Dusty under-floor air must not stream into a power connector along its cord, and this part closes the gap. It sits in a 23 mm round hole in the connector's rear wall; measured forward from the rear face, a recess of 27 mm diameter is 1.5 mm deep, and the wall runs on from there to 3 mm. Cords of 9 to 18 mm are pushed through from the rear, and clamp jaws slide across the rear face, so nothing may stand proud of it. The electrician adapts the part to the cord by hand, without a knife. Indoor use at 0 to 40 °C, 100,000 a year.

One fixed hole cannot serve cords that differ by a factor of two, so the seal is a neoprene membrane 1 mm thick with a 7.5 mm hole and two tear-out rings. V-grooves leave webs of 0.3 mm at 11 and 14.5 mm diameter. One ring comes out above 11.5 mm and both above 15 mm, which keeps the stretch of the lip to about half at most (11.5/7.5) and to a quarter on an 18 mm cord.

The seal is held as a grommet. Its 26.8 mm foot, 1.5 mm thick, lies in the recess, and the entering cord pushes it onto the wall. A thinner 25.6 mm lip snaps through the hole to the inside. The barrel is 0.4 mm larger than the hole and the groove 0.4 mm narrower than the wall, so the rubber stays tight.

It is compression moulded, parted at the rim of the foot, and the lip strips out of the tool.

The model, in CadQuery:

```python
"""Dust seal. A membrane grommet: the cord pushes its thick foot onto the shell's floor, and the membrane hugs the jacket."""

import cadquery as cq

FLOOR_T = 3
CORD_HOLE = 23
SEAL_D, SEAL_FOOT, SEAL_LIP_D, SEAL_T, SEAL_BORE = 26.8, 1.5, 25.6, 1, 21
SEAL_HOLE, TEAR_RINGS, TEAR_WEB = 7.5, (11, 14.5), 0.3  # a ring is torn out for cords over 11.5 mm, both for cords over 15
SEAL_SQUEEZE = 0.2  # the barrel is squeezed and each flange bent by this much

barrel, low, high = CORD_HOLE / 2 + SEAL_SQUEEZE, SEAL_FOOT + SEAL_SQUEEZE, FLOOR_T - SEAL_SQUEEZE
groove = SEAL_T - TEAR_WEB
seal = (
    cq.Workplane("XZ")
    .polyline([(SEAL_BORE / 2, SEAL_SQUEEZE), (SEAL_D / 2, SEAL_SQUEEZE), (SEAL_D / 2, low), (barrel, low), (barrel, high), (SEAL_LIP_D / 2, high),
               (SEAL_LIP_D / 2, high + SEAL_T), (SEAL_HOLE / 2, high + SEAL_T), (SEAL_HOLE / 2, high), (SEAL_BORE / 2, high)])
    .close()
    .revolve(360, (0, 0, 0), (0, 1, 0))
)
for ring in TEAR_RINGS:
    seal = seal.cut(
        cq.Workplane("XZ")
        .polyline([(ring / 2, high + TEAR_WEB), (ring / 2 + groove / 2, high + SEAL_T), (ring / 2 - groove / 2, high + SEAL_T)])
        .close()
        .revolve(360, (0, 0, 0), (0, 1, 0))
    )

result = seal
```
